A robot vacuum's main brush, 38 mm across and 165 mm long, needs a housing that lets it float 4.6 mm up and 0.8 mm down and leads the dirt into a bellows whose cuff fits a 39.6 × 14.6 mm spout, 24 mm behind and 14.5 mm above the brush's axis. The spout lies on the robot's centre line, and the brush reaches 84.5 mm left and 80.5 mm right of it. From the brush's axis, the pivot saddle (6.4 mm bore) is 47.4 mm ahead and 16 mm up, beyond the left end, in a wall 102 to 104 mm left of the centre line; the drive's gearbox, with a 15 mm round spigot on the axis and two 2.2 mm screws (one 9.6 mm ahead and 23.3 mm up, one 11.8 mm behind and 21.5 mm up), closes the right end, 83 mm right of the centre line; an 11.8 mm wide bearing block enters the left end from below; and four guard hooks grip at axis height, 23 mm out and 36 mm either side of the robot's centre line. An air duct 36 mm above the axis, 40 to 70 mm left of the centre line, and a floor 5 mm below it can serve as stops. On a sill the brush may carry 36 N, amid dust and hair; 60,000 a year.

The brush needs a close tunnel: 20.5 mm inside radius leaves 1.5 mm round the bristles. ABS with 2 mm walls is stiff enough and moulds cheaply at 60,000 a year. The mould parts on the brush's axis, with slides for both ends and the spout.

A 36 × 11 mm throat runs out through the spout. The left end carries an arm to a 6 mm pivot pin on a 9 mm boss. A notch there, 12 mm wide and open below, takes the bearing block, so brush and block drop out together. The right wall has a 15.2 mm hole for the gearbox's spigot and two screw holes.

The float ends on the frame itself. A fin 1.6 × 14 mm on the roof meets the duct; at 36 N it sees 36/22 = 1.6 MPa. The 2 mm roof under it is the weaker section: as an arch of 21.5 mm radius on free feet, with 35 mm of its length bearing, it takes 36 × 21.5/2 = 387 N·mm on 35 × 2²/6 = 23 mm³, or 17 MPa, under half of the 40 MPa at which ABS yields. A foot on the arm meets the floor. Four ledges, 1 mm proud of the walls, hold the guard's hooks.

CAD program (FreeCAD, mm):

```python
"""Brush frame, as it stands in the robot: x forward from the robot's centre, y to the left of its centre line, z up from the ground under its wheels. The brush's axis lies at x = -29, z = 19."""

import FreeCAD as App
import Part
from FreeCAD import Vector
from math import asin, cos, degrees, radians, sin, tan

WALL = 2.0
DRAFT = 1.0
RIB_DRAFT = 0.6
LEAD_IN = 0.3
SMALL_PILOT = 1.7
SIDES = (1, -1)  # left, right
BELLY = 11
FLOOR_T = 3
FLOOR = BELLY + FLOOR_T
WHEEL_R = 35
PIVOT_Z = WHEEL_R
WELL_Y = (104, 142)
ROLLER_X = -29
ROLLER_R = 19
CHAMBER_R = 20.5
FRAME_Y = (-83, 90.5)
FRAME_Z = 7
FRAME_ARM = 50
FLOAT = 5.5
SINK = 1
HOOK_Y = 36
FRAME_ANGLE = degrees(asin((PIVOT_Z - ROLLER_R) / FRAME_ARM))
FRAME_PIVOT_X = ROLLER_X + FRAME_ARM * cos(radians(FRAME_ANGLE))
BRUSH_EARS = ((25.2, 49), (24.5, 100))
THROAT_W = 36
THROAT_H = 11
THROAT_Z = 33.5
SPOUT_X = -53
FAN = (24.5, 55)
DUCT_Z = 55
ALONG_Y = Vector(0, 1, 0)


def polar(r, angle, about=(0, 0)):
    return about[0] + r * cos(radians(angle)), about[1] + r * sin(radians(angle))


def rect(x0, x1, y0, y1, z):
    return Part.makePolygon([Vector(x0, y0, z), Vector(x1, y0, z), Vector(x1, y1, z), Vector(x0, y1, z), Vector(x0, y0, z)])


def pad(x0, x1, y0, y1, start, end, draft=0):
    """Extrudes a rectangle along z; the walls lean in by draft from start to end (out, if negative)."""
    lean = abs(end - start) * tan(radians(draft))
    return Part.makeLoft([rect(x0, x1, y0, y1, start), rect(x0 + lean, x1 - lean, y0 + lean, y1 - lean, end)], True, True)


def rib(x0, x1, y0, y1, root, tip):
    """Drafted ribs and walls; the profile is their top."""
    return pad(x0, x1, y0, y1, tip, root, -RIB_DRAFT)


def rounded(w, h, r, x):
    """The throat's outline at x, w wide and h high, with rounded corners."""
    y, z = w / 2 - r, h / 2 - r
    arcs = []
    for angle, centre in ((0, (y, THROAT_Z + z)), (90, (-y, THROAT_Z + z)), (180, (-y, THROAT_Z - z)), (270, (y, THROAT_Z - z))):
        arcs.append([Vector(x, *polar(r, angle + turn, centre)) for turn in (0, 45, 90)])
    edges = []
    for arc, following in zip(arcs, arcs[1:] + arcs[:1]):
        edges.append(Part.Arc(*arc).toShape())
        edges.append(Part.LineSegment(arc[2], following[0]).toShape())
    return Part.Wire(edges)


def duct(w, h, r, start, end, draft):
    """A rounded bar along x; its walls lean in by draft from start to end (out, if negative)."""
    lean = abs(end - start) * tan(radians(draft))
    return Part.makeLoft([rounded(w, h, r, start), rounded(w - 2 * lean, h - 2 * lean, r - lean, end)], True, True)


def chamber(wall):
    r = CHAMBER_R + wall
    skirt = r - (0.15 if wall else -0.15)
    y = FRAME_Y[0]
    left, right = Vector(ROLLER_X - r, y, ROLLER_R), Vector(ROLLER_X + r, y, ROLLER_R)
    low_left, low_right = Vector(ROLLER_X - skirt, y, FRAME_Z), Vector(ROLLER_X + skirt, y, FRAME_Z)
    profile = Part.Wire([
        Part.Arc(right, Vector(ROLLER_X, y, ROLLER_R + r), left).toShape(),
        Part.LineSegment(left, low_left).toShape(),
        Part.LineSegment(low_left, low_right).toShape(),
        Part.LineSegment(low_right, right).toShape(),
    ])
    return Part.Face(profile).extrude(Vector(0, FRAME_Y[1] - FRAME_Y[0], 0))


def chamber_room():
    return chamber(0).common(pad(-99, 99, FRAME_Y[0] + 1.8, FRAME_Y[1] - 2.3, FRAME_Z, 50, RIB_DRAFT))


def throat():
    return duct(THROAT_W, THROAT_H, 2, SPOUT_X, ROLLER_X - 3, RIB_DRAFT)


def frame_holes():
    holes = [Part.makeCylinder(15.2 / 2, 2.4, Vector(ROLLER_X, FRAME_Y[0], ROLLER_R), ALONG_Y)]
    for r, a in BRUSH_EARS:
        x, z = polar(r, a + FRAME_ANGLE, (ROLLER_X, ROLLER_R))
        holes.append(Part.makeCylinder(SMALL_PILOT / 2, 7, Vector(x, FRAME_Y[0], z), ALONG_Y))
    return holes


def idle_notch():
    return pad(ROLLER_X - 6, ROLLER_X + 6, FRAME_Y[1] - 4, FRAME_Y[1] + 2, ROLLER_R + 6, FRAME_Z, -RIB_DRAFT)


end = FRAME_Y[1]
parts = [duct(THROAT_W + 3.6, THROAT_H + 3.6, 3, SPOUT_X, ROLLER_X - 4, -RIB_DRAFT)]
for r, a in BRUSH_EARS:
    x, z = polar(r, a + FRAME_ANGLE, (ROLLER_X, ROLLER_R))
    parts.append(rib(x - 2.2, x + 2.2, FRAME_Y[0] - 1, FRAME_Y[0] + 8.4, z - 5, z + 2.3))

# Pivot arm with its foot, the fin that ends the float, and the ledges for the guard's hooks
points = [(ROLLER_X, ROLLER_R), (4, ROLLER_R), (FRAME_PIVOT_X + 5.5, PIVOT_Z - 5), (FRAME_PIVOT_X + 5.3, PIVOT_Z + 5), (ROLLER_X, PIVOT_Z + 5)]
profile = Part.makePolygon([Vector(x, end - 3, z) for x, z in points + points[:1]])
arm = Part.Face(profile).extrude(Vector(0, 3, 0))
parts.append(arm.common(pad(-99, 99, end - 2.5, 99, ROLLER_R, 50, RIB_DRAFT)))
parts.append(pad(0, 3.5, end - 2.5, end + 1, ROLLER_R, FLOOR + (FRAME_PIVOT_X - 0.1) * radians(SINK), DRAFT))
parts.append(rib(ROLLER_X - 0.8, ROLLER_X + 0.8, FAN[1] - 7, FAN[1] + 7, ROLLER_R + CHAMBER_R, DUCT_Z - FRAME_ARM * radians(FLOAT) * 0.97 - 0.1))
ledge = CHAMBER_R + WALL + 1
for s in SIDES:
    parts.append(pad(ROLLER_X - ledge, ROLLER_X + ledge, s * HOOK_Y - 5, s * HOOK_Y + 5, ROLLER_R, ROLLER_R - 2))
frame = chamber(WALL).multiFuse(parts).removeSplitter()
frame = frame.common(Part.makeBox(198, end - FRAME_Y[0], 60, Vector(-99, FRAME_Y[0], 0)))

# Pivot: a drafted boss, and a hollow peg with a lead-in
shoulder, tip = WELL_Y[0] - WALL - 0.5, WELL_Y[0] + 0.6
lean = tan(radians(RIB_DRAFT))
boss = Part.makeCone(4.5 + (shoulder - end) * lean, 4.5, shoulder - end, Vector(FRAME_PIVOT_X, end, PIVOT_Z), ALONG_Y)
spigot = Part.makeCylinder(3, tip - LEAD_IN - shoulder, Vector(FRAME_PIVOT_X, shoulder, PIVOT_Z), ALONG_Y)
lead = Part.makeCone(3, 3 - LEAD_IN, LEAD_IN, Vector(FRAME_PIVOT_X, tip - LEAD_IN, PIVOT_Z), ALONG_Y)
bore = Part.makeCone(1.5 - (tip - end) * lean, 1.5, tip - end, Vector(FRAME_PIVOT_X, end, PIVOT_Z), ALONG_Y)
frame = frame.multiFuse([boss, spigot, lead]).removeSplitter().cut(bore)

for room in [chamber_room(), throat(), idle_notch(), *frame_holes()]:
    frame = frame.cut(room)

result = frame.removeSplitter()
Part.show(result)
```
